- Seat for the lower pair of touchdown bearings in a magnetically levitated pump. They catch the shaft when power fails.
- Datum: underside of the column's web; up is positive; angles from +x.
- Web: 60 mm bore, 14 mm thick, M5 threads on an 84 mm circle at 100°, 170°, 290° and 340°. Below: a 97 mm bore.
- Bearings: two of 25 × 47 × 12 mm, from −18 to +6 mm. Outer rings start at 40 mm diameter. A flat magnet yoke on the same screws supports them.
- Rubber: two 47 × 2 mm damping rings, and a 41 × 1.5 mm ring that presses the outer rings down.
- Shaft: 24.7 mm in the bearings, 31 mm above them; 50 mm collar from +10 mm.
- Four 6.4 mm lead liners already stand on the screw circle, every 90° from 45°.
- Gaps: shaft to bearing 0.15 mm, to poles 0.35 mm.
- Upward load: 275 − 120 = 155 N; landing force untested.
- Vacuum. 400 yearly.

A landing shakes the bearings in their seat, so I turn the carrier from stainless 304, which wears less than aluminium. It is also non-magnetic, so it doesn't lead flux away from the yoke below.

A 59.94 mm spigot centres it in the web, and a 95 mm flange, 18 mm thick, fills the space down to the yoke. Its top ends at +9 mm, 1 mm below the shaft's collar.

The 47.2 mm bore gives the bearings 0.1 mm to each side. With 0.15 mm at the shaft that makes 0.25 mm, short of the poles. Two grooves, 50.1 mm across, hold the damping rings.

Above the pair, a shoulder stops upward travel after 0.06 mm. Inside it, a 44.2 mm recess leaves 1.2 mm for the 1.5 mm ring, a squeeze of 20%, which keeps the pair pressed together. The 40 mm opening clears the shaft.

The liners are already in place, so four 7 mm slots open to the rim and let the carrier slide up past them.

The model, in CadQuery:

```python
"""Bearing carrier. Its flange stands on z = 0, 18 mm below the underside of the web."""

from math import cos, radians, sin
import cadquery as cq

CLEAR = {3: 3.4, 4: 4.5, 5: 5.5, 6: 6.6, 8: 9, 16: 17}
CLOSE = 0.06


def steps(z, *lengths):
    """Points (r, z) of a stepped face, from z upward: each (diameter, where it ends)."""
    starts = [z] + [top for _, top in lengths]
    return [(d / 2, at) for (d, top), start in zip(lengths, starts) for at in (start, top)]


WEB_Z = 106
WEB_BORE = 60
TIE_BOLTS = [(42 * cos(radians(a)), 42 * sin(radians(a))) for a in (100, 170, 290, 340)]  # unevenly spaced, to match the web's threads
DUCT_R = 42
DUCT_AS = range(45, 360, 90)
DUCT_SLOT = 7
LOW_BEARING = (25, 47, 12)
LOW_BEARING_Z = 88
DAMPER_PLAY, END_FLOAT, DAMPER_W, DAMPER_H = 0.2, 0.06, 2.7, 1.55
PRELOAD_D, PRELOAD_H = 44.2, 1.2  # room for the rubber ring that presses the lower pair's outer rings together
PAIR_TOP = LOW_BEARING_Z + 2 * LOW_BEARING[2]
YOKE_D = 95
LOW_DAMPER_ZS = (LOW_BEARING_Z + 6, LOW_BEARING_Z + 17)
OUTSIDE = steps(LOW_BEARING_Z, (YOKE_D, WEB_Z), (WEB_BORE - CLOSE, PAIR_TOP + 3))
BORE = steps(LOW_BEARING_Z, (LOW_BEARING[1] + DAMPER_PLAY, PAIR_TOP + END_FLOAT), (PRELOAD_D, PAIR_TOP + PRELOAD_H), (LOW_BEARING[1] - 7, PAIR_TOP + 3))
FLANGE_H = WEB_Z - LOW_BEARING_Z


def damper_groove(bearing, z):
    return (
        cq.Workplane("XY", origin=(0, 0, z - DAMPER_W / 2))
        .circle(bearing[1] / 2 + DAMPER_H)
        .circle(bearing[1] / 2)
        .extrude(DAMPER_W)
    )


# the levels are those of the pump; the part stands on its own origin
part = (
    cq.Workplane("XZ", origin=(0, 0, -LOW_BEARING_Z))
    .polyline(OUTSIDE + BORE[::-1])
    .close()
    .revolve(360, (0, 0, 0), (0, 1, 0))
)

for z in LOW_DAMPER_ZS:
    part = part.cut(damper_groove(LOW_BEARING, z - LOW_BEARING_Z))

bolt_holes = cq.Workplane("XY").pushPoints(TIE_BOLTS).circle(CLEAR[5] / 2).extrude(FLANGE_H)

# Ways for the leads, from a round end at DUCT_R out through the rim.
notches = (
    cq.Workplane("XY")
    .polarArray(DUCT_R + DUCT_SLOT, DUCT_AS[0], 360, len(DUCT_AS))
    .slot2D(3 * DUCT_SLOT, DUCT_SLOT)
    .extrude(FLANGE_H)
)

result = part.cut(bolt_holes).cut(notches)
```
